Lid for the sheet band round two upright motors on a forklift's head. y from the taller motor's axis, z from the lower edge of the frame that carries the head, in mm.

- The band is 190 wide inside and ends at z 945. Its front is a half circle of radius 95 about y 601; its rear is open at y -100. Its upper rear corners are rounded by 16.
- Close the top, and close the rear down to about z 720. Below that, air and cables need the gap.
- The taller motor, 130 in diameter, passes through at y 0. Its two leads, 7 and 5 thick, rise beside it, out to 78 from its axis. The other, with its plugs, ends at z 931 and stays covered.
- A 175 square housing sits on top over the taller motor, held by four M6 screws from below at ±68 in both directions.
- No load but the housing, about 4 kg, and a hand leaning on it.
- Visible, and coated with the band.
- 120 a year, without press tools.

Top and rear can be one sheet with one bend, which needs only a laser and a press brake. I use 2 mm S235, which welds cleanly to the band and is coated with it.

The outline follows the inside of the band, 0.3 mm within it at the sides and the nose: 189.4 mm wide, with a half-round nose of 94.7 mm radius. So the seam lies at the edge, and closes the gap. At the band's own 190 mm and 95 mm the lid would have no play and would not drop in. Its upper face is flush at z 945, and its underside clears the shorter motor's plugs by 12 mm.

At the rear the sheet turns down through an outside radius of 12 mm and ends at z 720. This flange also stiffens the lid. In the bend the sheet stands up to 1.7 mm proud of the band's rounder corners, and the seam there is a fillet.

A 160 mm hole leaves 15 mm round the taller motor, for its leads, for air and for tolerance. The thicker lead passes 2 mm from the hole's edge, which would be sharp as cut: it is broken by 0.3 mm on both faces before coating. So is the rear flange's lower edge, which hands and cables can meet. The four 6.6 mm screw holes lie outside that hole and inside the housing's outline, so neither shows.

The part in FreeCAD (millimetres):

```python
"""Cowl top."""

import math

import FreeCAD as App
import Part
from FreeCAD import Vector

PASS = {3: 3.4, 4: 4.5, 5: 5.5, 6: 6.6, 8: 9, 10: 11, 12: 13.5, 16: 17.5, 20: 22}  # ISO 273 clearance holes
SHIFT_MODULE = 6


def grid(us, vs):
    return [(u, v) for u in us for v in vs]


def pair(u, centre=0):
    return (centre - u, centre + u)


SHIFT_MOTOR = (160, 175, 10, 110, 142, 230, 130, 300)
MAST_Y = 1540
FRAME_Y = MAST_Y + 105
RAIL_Y = 115
RAIL_W = 160
RACK = 50
SHIFT_TEETH = 20
RACK_Y = RAIL_Y + RAIL_W / 2
PINION_R = SHIFT_MODULE * SHIFT_TEETH / 2
PINION_Y = RACK_Y + RACK - SHIFT_MODULE + PINION_R  # the taller motor's axis, from the frame's rear face
SWIVEL_Y = 2545  # centre of the band's round front, from the truck's rear
ARM = SWIVEL_Y - FRAME_Y - PINION_Y
ARM_HALF = 80
CHEEK_T = 15
HEAD_HALF = ARM_HALF + CHEEK_T
COWL_T, COWL_REAR, COWL_TOP, COWL_WINDOW = 2, -100, 945, 720
COWL_PLAY = 0.3  # between the band and the lid's sides and nose, so that the lid drops in
EDGE_BREAK = 0.3  # chamfer on the cut edges that a hand or a lead can meet
TOWER_SCREWS = grid(pair(68), pair(68))


def cowl_plan(wall, start, z):
    half = HEAD_HALF + wall
    a, b = Vector(-half, start, z), Vector(half, start, z)
    c, d = Vector(half, ARM, z), Vector(-half, ARM, z)
    nose = Part.Arc(c, Vector(0, ARM + half, z), d).toShape()
    return Part.Face(Part.Wire([Part.makeLine(a, b), Part.makeLine(b, c), nose, Part.makeLine(d, a)]))


def flank(y, z):
    """Point of the side profile, on the lid's left."""
    return Vector(-HEAD_HALF, y, z)


under = COWL_TOP - COWL_T
bend = 12  # outer radius
bend_y, bend_z = COWL_REAR + bend, COWL_TOP - bend


def bend_arc(radius):
    s = radius * math.sqrt(0.5)
    return Part.Arc(flank(bend_y - radius, bend_z), flank(bend_y - s, bend_z + s),
                    flank(bend_y, bend_z + radius)).toShape()


front = ARM + HEAD_HALF
profile = Part.Wire([
    Part.makeLine(flank(COWL_REAR, COWL_WINDOW), flank(COWL_REAR, bend_z)),
    bend_arc(bend),
    Part.makeLine(flank(bend_y, COWL_TOP), flank(front, COWL_TOP)),
    Part.makeLine(flank(front, COWL_TOP), flank(front, under)),
    Part.makeLine(flank(front, under), flank(bend_y, under)),
    bend_arc(bend - COWL_T),
    Part.makeLine(flank(COWL_REAR + COWL_T, bend_z), flank(COWL_REAR + COWL_T, COWL_WINDOW)),
    Part.makeLine(flank(COWL_REAR + COWL_T, COWL_WINDOW), flank(COWL_REAR, COWL_WINDOW)),
])
top = Part.Face(profile).extrude(Vector(2 * HEAD_HALF, 0, 0))
top = top.common(cowl_plan(-COWL_PLAY, COWL_REAR, COWL_WINDOW).extrude(Vector(0, 0, COWL_TOP)))

motor_r = (SHIFT_MOTOR[6] + 30) / 2
holes = [Part.makeCylinder(motor_r, COWL_TOP, Vector(0, 0, COWL_WINDOW))]
holes += [Part.makeCylinder(PASS[6] / 2, COWL_TOP, Vector(x, y, COWL_WINDOW)) for x, y in TOWER_SCREWS]
top = top.cut(holes)

motor_hole = [e for e in top.Edges if isinstance(e.Curve, Part.Circle) and abs(e.Curve.Radius - motor_r) < 0.01]
flange_foot = [e for e in top.Edges if e.BoundBox.ZMax < COWL_WINDOW + 0.01 and e.BoundBox.XLength > HEAD_HALF]
top = top.makeChamfer(EDGE_BREAK, motor_hole + flange_foot)

result = top
Part.show(result)
```
